Lower cover of a waiter robot's forearm and hand. Two arms, so 400 a year.

Distances run along the forearm's axis from the elbow's corner.
- Inside runs a 25.4 mm steel tube on the axis, ending at 348 mm. It carries the trays; the cover carries only itself.
- A ring of 64.4 mm diameter on that tube, at 70 mm, centres the cover.
- The elbow cover, 70.05 mm inside, reaches to 67 mm. Its two halves close over this one from the sides.
- An upper cover of the same outline meets it on the level plane through the axis. The seam must disappear under paint.
- Behind the seam on each side, an ABS strip 11 mm wide and 1.5 mm thick is bonded to both covers, from 80 to 335 mm.
- The arm should look like a sleeve that narrows to a wrist and ends in a flat, closed hand, about 400 mm out.
- Guests touch it; it is wiped daily.

Shape matters most here, since the steel inside takes the load. Formed ABS gives a smooth, closed surface from a cheap tool. The half is widest at its parting, so it lifts off. It is painted after the seam has been bonded and filled.

The shell starts at 55 mm, which puts 12 mm of it inside the elbow cover. Its diameter there is 69.8 mm, an easy fit in 70.05 mm. It stays round to 90 mm, past the centring ring, then narrows to a wrist 52 mm wide. The hand spreads to 76 mm and is 34 mm thick over both halves, with a rounded, closed end near 402 mm.

The wall is 2.5 mm. At the tube's end, 14.2 mm remains below the axis inside the hand, and the tube needs 12.7 mm, so 1.5 mm is free. The rim stands 0.09 mm back from the parting, which leaves room for the glue.

The model, in CadQuery:

```python
"""Forearm bottom. z runs along the forearm's axis from the elbow's corner. It is drawn upside down: y points down in the robot."""

import math
import cadquery as cq

SEAM = 0.09  # each trimmed rim stands back from its parting by nearly a glue line
COVER_WALL = 2.5
ARM_START = 55
FOREARM = [(45, 34.9, 34.9, 34.9, 2), (90, 34.9, 34.9, 34.9, 2), (150, 32, 30, 30, 2), (215, 27, 22.5, 22.5, 2), (250, 26, 19.5, 19.5, 2), (290, 33, 17.5, 17.5, 2)]
PALM_AT, HAND_L, HAND_W, HAND_T = 335, 68, 76, 34


def sin(degrees):
    return math.sin(math.radians(degrees))


def cos(degrees):
    return math.cos(math.radians(degrees))


def between(x, y, z):
    """A block from its three ranges."""
    return cq.Workplane("XY").box(x[1] - x[0], y[1] - y[0], z[1] - z[0], centered=False).translate((x[0], y[0], z[0]))


def arch(z, half, depth, n, count=8):
    """Points at even steps on half a rounded outline, from +x over +y to -x."""
    rises = [sin(k * 0.25) ** (2 / n) for k in range(361)]
    fine = [cq.Vector(half * (1 - r ** n) ** (1 / n), depth * r, z) for r in rises]
    run = [0]
    for a, b in zip(fine, fine[1:]):
        run.append(run[-1] + (b - a).Length)
    quarter = []
    for k in range(count):
        s = run[-1] * k / count
        i = sum(r <= s for r in run) - 1
        quarter.append(fine[i] + (fine[i + 1] - fine[i]) * ((s - run[i]) / (run[i + 1] - run[i])))
    return [*quarter, cq.Vector(0, depth, z), *(cq.Vector(-p.x, p.y, z) for p in quarter[::-1])]


def even(rows, count):
    """Rows at even steps, on curves that pass through the given ones and never overshoot them."""
    steps = [math.hypot(b[0] - a[0], max(abs(v - u) for u, v in zip(a[1:4], b[1:4]))) for a, b in zip(rows, rows[1:])]
    rates = [[(v - u) / h for u, v in zip(a, b)] for a, b, h in zip(rows, rows[1:], steps)]
    slopes = [rates[0], *([2 * p * q / (p + q) if p * q > 0 else 0 for p, q in zip(a, b)] for a, b in zip(rates, rates[1:])), rates[-1]]
    out = []
    for i in range(count):
        s, k = i * sum(steps) / (count - 1), 0
        while k < len(steps) - 1 and s > steps[k]:
            s, k = s - steps[k], k + 1
        t, h = s / steps[k], steps[k]
        out.append([(1 + 2 * t) * (1 - t) ** 2 * a + t * (1 - t) ** 2 * h * p + t * t * (3 - 2 * t) * b + t * t * (t - 1) * h * q
                    for a, b, p, q in zip(rows[k], rows[k + 1], slopes[k], slopes[k + 1])])
    return out


def inset(grid, wall):
    """A net of points moved inward by the wall, square to its surface."""
    out = []
    for i, row in enumerate(grid):
        below, above = grid[max(i - 1, 0)], grid[min(i + 1, len(grid) - 1)]
        ends = [row[0], *row, row[-1]]
        out.append([p - (ends[j + 2] - ends[j]).cross(above[j] - below[j]).normalized() * wall for j, p in enumerate(row)])
    return out


def levelled(row):
    z = sum(p.z for p in row) / len(row)
    return [cq.Vector(p.x, p.y, z) for p in row]


def half_body(rows, wall, count):
    """The half toward +y of a body through rows; with a wall, the room inside it, which reaches 1 past the parting."""
    grid = [arch(z, half, back, n) for z, half, front, back, n in even(rows, count)]
    if wall:
        grid = inset(grid, wall)
        grid = [levelled(grid[0]), *grid[1:-1], levelled(grid[-1])]
        grid = [[cq.Vector(row[0].x, -1, row[0].z), *row[1:-1], cq.Vector(row[-1].x, -1, row[-1].z)] for row in grid]
    wires = [
        cq.Wire.assembleEdges([cq.Edge.makeSpline(row, parameters=list(range(len(row)))), cq.Edge.makeLine(row[-1], row[0])])
        for row in grid
    ]
    return cq.Workplane(obj=cq.Solid.makeLoft(wires))


def forearm_body(wall=0):
    hand = [(PALM_AT + HAND_L * sin(a), HAND_W / 2 * cos(a), HAND_T / 2 * cos(a), HAND_T / 2 * cos(a), 2) for a in (0, 15, 30, 45, 57, 67, 75, 82)]
    return half_body(FOREARM + hand, wall, 44)


result = (
    forearm_body()
    .intersect(between((-60, 60), (SEAM, 60), (ARM_START, 500)))
    .cut(forearm_body(COVER_WALL))
)
```
